At the tip of a window operator's arm, a plastic roller runs in a track under the sash; this piece holds it there and lets it turn. Measured up from the arm's upper face, the roller is 4 mm high, with a 7 mm bore through its lower 2.2 mm and an 11 mm recess above that. The arm is 3.5 mm thick with a 5 mm hole. Arm, roller and this piece must together pass a frame slot 9.5 mm high, and nothing may stand above the roller, where the track is. The side load reaches 120 N with the sash jammed, rain can reach the joint, and the yearly need is 50,000.

A shouldered rivet does both jobs: the shoulder carries the roller, and the tail grips only the arm. Shoulder and bore are 6.7 and 7 mm. The shoulder is 2.5 mm high against the roller's 2.2 mm web, so the roller keeps 0.3 mm of end play after riveting.

The head is 10.7 mm across and 1.5 mm thick. It fills the recess and ends level with the roller's top. Below the arm, the 4.94 mm tail is hollow at its end and rolled over into a rim 1 mm thick. The whole tip is 4 + 3.5 + 1 = 8.5 mm high, or 8.8 mm with the roller lifted.

Shear is only 120 / 19.2 = 6 MPa, so soft C10C wire is enough, and it suits both cold heading and riveting. It is zinc-plated against rain, with the head painted.

The part in FreeCAD (millimetres):

```python
"""Roller rivet."""

import FreeCAD as App
import Part
from FreeCAD import Vector

ARM_T = 3.5
RUN_PLAY = 0.06
TAIL_FLARE, TAIL_H, TAIL_WALL, TAIL_HOLLOW = 1, 1, 1, 1  # rolled tail
ROLLER_H = 4
ROLLER_HOLE, RECESS_D, RECESS_H, ROLLER_PLAY = 7, 11, 1.8, 0.3
RIVET_HOLE = 5  # in the arm, for the tail


def turned(*outline):
    """A round piece about z, from its outline of (radius, z)."""
    points = [Vector(r, 0, z) for r, z in outline]
    face = Part.Face(Part.makePolygon(points + points[:1]))
    return face.revolve(Vector(0, 0, 0), Vector(0, 0, 1), 360)


def rivet_shank(hole, grip):
    """From z = 0 down through the grip, with its hollow tail rolled over."""
    shank = (hole - RUN_PLAY) / 2
    hollow, end = shank - TAIL_WALL, -grip - TAIL_H
    rivet = turned(
        (0, 0),
        (0, TAIL_HOLLOW - grip),
        (hollow, TAIL_HOLLOW - grip),
        (hollow, end),
        (shank + TAIL_FLARE, end),
        (shank + TAIL_FLARE, -grip),
        (shank, -grip),
        (shank, 0),
    )
    rims = [e for e in rivet.Edges if all(abs(v.Z - end) < 1e-6 for v in e.Vertexes)]
    return rivet.makeFillet(0.7 * TAIL_H, rims)


head, shoulder, neck = (RECESS_D - ROLLER_PLAY) / 2, (ROLLER_HOLE - ROLLER_PLAY) / 2, ROLLER_H - RECESS_H + ROLLER_PLAY
rivet = turned(
    (0, 0), (shoulder, 0), (shoulder, neck), (head, neck), (head, ROLLER_H), (0, ROLLER_H)
).fuse(rivet_shank(RIVET_HOLE, ARM_T)).removeSplitter()

result = rivet
Part.show(result)
```
